The removable lid of a drone's fuselage has two thin covers on a central tube. Near its nose, a cross-piece must hold the covers to shape above the cooling-air inlet. The origin is the tube's centre, and the piece stands square to the tube.

- Central tube: 14 mm diameter; it enters from above.
- Two rubber cords, 4.5 mm diameter, lie 8.2 mm each side of centre and 4 mm up.
- The covers' inner faces fall straight from 6.5 mm above the origin to 4 mm below it, 90 mm out.
- Edge tubes: 6 mm diameter, 91.5 mm each side and 7.4 mm down.
- Stay within 25 mm below the covers, to leave the inlet open.
- Air load about 15 N in cruise; damp air.
- 24 a year.

A flat profile with notches is enough here, so I cut it by laser from 4 mm birch plywood and seal it against damp. The 4 mm edge gives the covers a gluing face.

The depth is 20 mm in the middle and 9 mm at the ends. This keeps the lower edge almost level and the air inlet open. A round-bottomed notch, 14.2 mm wide, takes the central tube and leaves about 6.4 mm of wood below it. Above the tube's centre the notch widens to 21.9 mm, so the rubber cords pass without being squeezed.

The piece is 181 mm wide. At each end, part of a 7.2 mm hole clears the edge tube and leaves a small tongue below it. The upper edge lies 0.1 mm below the covers for glue.

The model, in CadQuery:

```python
"""Tip former."""

import math
import cadquery as cq

PLY = 4
BOND = 0.15
HOOD_WALL = 1.5
CROWN_Y, CROWN_Z, NOSE_RADIUS, BACK_RADIUS, BACK_SLOPE = -290, 618, 2700, 3500, 5.5
HOOD_ROWS = [(-1040, 86, 502, 146), (-915, 112, 531, 167), (-820, 124, 548, 178), (-670, 136, 570, 190), (-515, 144, 586, 199), (-290, 146, 598, 204),
             (-55, 130, 594, 196), (135, 104, 580, 172), (370, 72, 560, 130), (620, 42, 539, 90), (750, 27, 528, 74)]
SPINE_D = 14
SPINE_SINK = 8
SEAL_D, SEAL_X, SEAL_Z = 4.5, 8.2, 4  # a cord, bonded to spine and cover, shuts the gap on each side of the spine against rain
LIP_D = 6
LIP_INSET = 6.5
LID_FORMER_Y = {"Tip former": -985, "Nose former": -770, "Middle former": -230, "Rear former": 300, "Tail former": 412}
FORMER_DEPTH, TIP_FORMER_DEPTH = (30, 12), (20, 9)  # in the middle and at the ends; the one in the cooling inlet is shallow


def sin(degrees):
    return math.sin(math.radians(degrees))


def cos(degrees):
    return math.cos(math.radians(degrees))


def tan(degrees):
    return math.tan(math.radians(degrees))


def spaced(first, last, count):
    return [first + (last - first) * k / (count - 1) for k in range(count)]


def faired(rows, t):
    """The row at t, on curves that pass through the given rows and never overshoot them."""
    rates = [[(v - u) / (b[0] - a[0]) for u, v in zip(a, b)] for a, b in zip(rows, rows[1:])]
    slopes = [rates[0], *([2 * p * q / (p + q) if p * q > 0 else 0 for p, q in zip(a, b)] for a, b in zip(rates, rates[1:])), rates[-1]]
    k = sum(row[0] < t for row in rows[1:-1])
    h = rows[k + 1][0] - rows[k][0]
    s = (t - rows[k][0]) / h
    return [(1 + 2 * s) * (1 - s) ** 2 * a + s * (1 - s) ** 2 * h * p + s * s * (3 - 2 * s) * b + s * s * (s - 1) * h * q
            for a, b, p, q in zip(rows[k], rows[k + 1], slopes[k], slopes[k + 1])]


def roof_z(y):
    """The height of the roof on the centre line: two arcs and a straight back."""
    run, knee = y - CROWN_Y, BACK_RADIUS * sin(BACK_SLOPE)
    if run > knee:
        return CROWN_Z - BACK_RADIUS * (1 - cos(BACK_SLOPE)) - (run - knee) * tan(BACK_SLOPE)
    radius = NOSE_RADIUS if run < 0 else BACK_RADIUS
    return CROWN_Z - radius + math.sqrt(radius**2 - run**2)


def cover_z(x, y):
    _, shoulder_x, shoulder_z, _ = faired(HOOD_ROWS, y)
    return roof_z(y) + (shoulder_z - roof_z(y)) * abs(x) / shoulder_x


def spine_z(y):
    return roof_z(y) - SPINE_SINK * math.hypot(1, roof_z(y + 0.5) - roof_z(y - 0.5))


def lip_point(y):
    """On the centre line of the tube under a cover's long edge."""
    plane = under_cover(faired(HOOD_ROWS, y)[1] - LIP_INSET, y)
    return plane.toWorldCoords((0, 0, -LIP_D / 2 - 2 * BOND))


def under_cover(x, y):
    """On the inner face of a cover, with z square to it and y aft."""
    across, along = cover_z(x + 0.5, y) - cover_z(x - 0.5, y), cover_z(x, y + 0.5) - cover_z(x, y - 0.5)
    normal = cq.Vector(-across, -along, 1)
    return cq.Plane((x, y, cover_z(x, y) - HOOD_WALL), cq.Vector(0, 1, along).cross(normal), normal)


def lid_screw_place(y):
    """On the spine's centre line, with z square to it."""
    return cq.Location((0, y, spine_z(y)), (1, 0, 0), math.degrees(math.atan(roof_z(y + 0.5) - roof_z(y - 0.5))))


name = "Tip former"

place = lid_screw_place(LID_FORMER_Y[name])
lip_x, _, lip_z = min(((place.inverse * cq.Location(lip_point(LID_FORMER_Y[name] + y))).toTuple()[0] for y in spaced(-9, 9, 37)),
                      key=lambda at: abs(at[1]))
half, (middle, end) = lip_x - 1, TIP_FORMER_DEPTH if name == "Tip former" else FORMER_DEPTH


def under(x):
    height = 0
    for _ in range(4):
        faces = [(place * cq.Location((x, y, height))).toTuple()[0] for y in (-PLY / 2, PLY / 2)]
        height += min(cover_z(x, at[1]) - HOOD_WALL - 0.1 - at[2] for at in faces)
    return height


corners = [(half, under(half) - end), (half, under(half))]
window = (
    cq.Workplane("XY")
    .box(2 * SEAL_X + SEAL_D + 1, 2 * PLY, 20)
    .edges("|Y")
    .fillet(2)
    .translate((0, 0, SEAL_Z - SEAL_D / 2 + 9.5))
)
plate = (
    cq.Workplane("XZ")
    .polyline([(0, under(0) - middle), *corners, (0, under(0))])
    .mirrorY()
    .extrude(PLY / 2, both=True)
    .cut(cq.Workplane("XZ").center(0, 10).slot2D(20 + SPINE_D + 0.2, SPINE_D + 0.2, 90).extrude(PLY, both=True))
    .cut(window)
    .cut(cq.Workplane("XZ").pushPoints([(lip_x, lip_z), (-lip_x, lip_z)]).circle((LIP_D + 1.2) / 2).extrude(PLY, both=True))
)

result = plate
```
